- Seals the joint between a cylinder body and its cover, round one cylinder and the air channel beside it. Both carry the same air.
- Datum: cylinder centre. Cylinder mouth 23 mm across; channel 4 mm, 5.5 mm outward and 15.5 mm up.
- The body's side lies 14 mm outward of the datum.
- It lies in a pocket 0.9 mm deep that will be cut to its outline; the metal faces close fully.
- Up to 8 bar, compressed air with some oil, 5 to 50 °C.
- A mirrored cylinder stands beside this one. Two gaskets per product, 1,000 a year.

Compressed air with oil points to NBR. The shape is flat, so a steel-rule die cuts it from sheet.

Thickness follows from the 0.9 mm pocket. Sheet of 1.2 mm is squeezed by 25%, and between 18 and 31% if the sheet varies by 0.1 mm.

Only 2.5 mm lies between the cylinder's mouth and the body's side. A 1.7 mm band leaves 0.8 mm of metal outside it to back the rubber against pressure.

One piece surrounds both openings. A leak between them would do no harm, since they carry the same air, and one piece is easier to place than two rings. The outline is blended where the two bands meet. Sharp notches there could start tears in the rubber, and would leave thin points of metal in the pocket's wall.

The sheet has no front or back: turned over, it serves the mirrored cylinder.

The part in CadQuery (millimetres):

```python
"""Port gasket. For the far cylinder; turned over, it fits the near one.

The far cylinder's centre lies at y = 18, z = 15, with +Y outward and +Z up. The sheet's mid-plane is x = 0.
"""

import math
import cadquery as cq

BORE, BORE_Y, BORE_Z = 22, 18, 15  # cylinders
BORE_LEAD = 0.5  # 30 degree lead-in for the seals
GASKET_T = 1.2
GASKET_BAND, GASKET_BLEND = 1.7, 2
CHANNEL_Y = 23.5
CHANNEL_Z = 30.5
CHANNEL_D = 4  # long channels in the housing


def gasket_outline(bore, bore_r, channel, channel_r):
    """An even band round the openings, blended where they meet, at x = 0."""
    span = channel - bore
    along = span.normalized()
    across = cq.Vector(-along.y, along.x)

    # centres of the blends, tangent to both rounds
    to_bore, to_channel = bore_r + GASKET_BLEND, channel_r + GASKET_BLEND
    a = (span.Length**2 + to_bore**2 - to_channel**2) / (2 * span.Length)
    h = math.sqrt(to_bore**2 - a**2)
    left = bore + along * a + across * h
    right = bore + along * a - across * h

    def tangent_point(centre, radius, blend):
        return centre + (blend - centre).normalized() * radius

    start = tangent_point(bore, bore_r, right)
    return (
        cq.Workplane("YZ")
        .moveTo(start.x, start.y)
        .threePointArc(bore - along * bore_r, tangent_point(bore, bore_r, left))
        .threePointArc(left - across * GASKET_BLEND, tangent_point(channel, channel_r, left))
        .threePointArc(channel + along * channel_r, tangent_point(channel, channel_r, right))
        .threePointArc(right + across * GASKET_BLEND, start)
        .close()
    )


bore_opening = BORE / 2 + BORE_LEAD
channel_opening = CHANNEL_D / 2

result = (
    gasket_outline(
        cq.Vector(BORE_Y, BORE_Z),
        bore_opening + GASKET_BAND,
        cq.Vector(CHANNEL_Y, CHANNEL_Z),
        channel_opening + GASKET_BAND,
    )
    .moveTo(BORE_Y, BORE_Z)
    .circle(bore_opening)
    .moveTo(CHANNEL_Y, CHANNEL_Z)
    .circle(channel_opening)
    .extrude(GASKET_T / 2, both=True)
)
```
